On one side of a camera cradle, a single fixed piece has to hold the tilt bearing and the potentiometer that reads the angle, both on the tilt axis.

Measure outward from the bearing's inner face. The sealed bearing is 8 x 16 x 5 mm with an inner ring 10.6 mm across; the shaft ends flush with its outer face. The potentiometer has a 22 mm body and an M10 x 0.75 bush, 8 mm long. Its mounting face must lie at 15 mm for its spindle to reach into the shaft. One split clamp, 25 mm bore and 6.4 mm wide, grips the piece at 6 mm.

The bearing carries up to 33 N across the axis. Dust and dry weather are normal. Quantity: 500 a year.

Spindle and shaft must line up, so I turn both seats in one sleeve of 6061 aluminium, 15 mm long and 27 mm across.

The bearing presses into a 15.985 mm bore, 5 mm deep. Behind it the bore narrows to 13.5 mm for 2 mm. That lip stops the outer ring but stays clear of the 10.6 mm inner ring, and the 2 mm keeps the fixed bush off the turning shaft. The remaining 8 mm is threaded M10 x 0.75, so the potentiometer screws straight in along its whole bush and needs no nut or bracket.

A groove of 25 mm diameter and 6.6 mm width takes the clamp and fixes the sleeve lengthwise with 0.2 mm of play. The wall between groove and bearing is 4.5 mm, far more than 33 N needs.

The model, in build123d:

```python
"""Sensor housing."""

from build123d import *

TUBE_D = 25
HOUSING_D, HOUSING_GROOVE = 27, 6.6  # each clamp lies in a groove of the bearing housing
LEAD_IN = 0.4
ARM_Y = 114
TILT_BEARING = (8, 16, 5, 10.6)  # 688-2RS
TILT_BEARING_Y, TILT_LIP_BORE = 108, 13.5
SENSOR_HOUSING_L = 15
POT_BUSH = 10
POT_BUSH_L = 8
PRESS = 0.015
ON_Z = (Align.CENTER, Align.CENTER, Align.MIN)


def turned(profile):
    """A body of revolution about z from (radius, z) corners."""
    with BuildPart() as part:
        with BuildSketch(Plane.XZ):
            Polygon(*profile, align=None)
        revolve(axis=Axis.Z)
    return part.part


def ring(bore, outside, length):
    with BuildPart() as part:
        Cylinder(outside / 2, length, align=ON_Z)
        Cylinder(bore / 2, length, align=ON_Z, mode=Mode.SUBTRACT)
    return part.part


SENSOR_BORES = ((TILT_BEARING[1] - PRESS, TILT_BEARING[2]), (TILT_LIP_BORE, SENSOR_HOUSING_L - POT_BUSH_L), (POT_BUSH, SENSOR_HOUSING_L))
TILT_GROOVES = [ARM_Y - TILT_BEARING_Y]
length = SENSOR_HOUSING_L
bores = SENSOR_BORES
grooves = TILT_GROOVES

r, mouth = HOUSING_D / 2, bores[0][0] / 2
inside, z = [(mouth + LEAD_IN, 0)], LEAD_IN
for d, depth in bores:
    inside += [(d / 2, z), (d / 2, depth)]
    z = depth
if bores[-1][0] == bores[0][0]:
    inside[-1:] = [(mouth, length - LEAD_IN), (mouth + LEAD_IN, length)]
with BuildPart() as sleeve:
    add(turned([(r - LEAD_IN, 0), (r, LEAD_IN), (r, length), *inside[::-1]]))
    with Locations(*[(0, 0, z - HOUSING_GROOVE / 2) for z in grooves]):
        add(ring(TUBE_D, 2 * HOUSING_D, HOUSING_GROOVE), mode=Mode.SUBTRACT)

result = sleeve.part
```
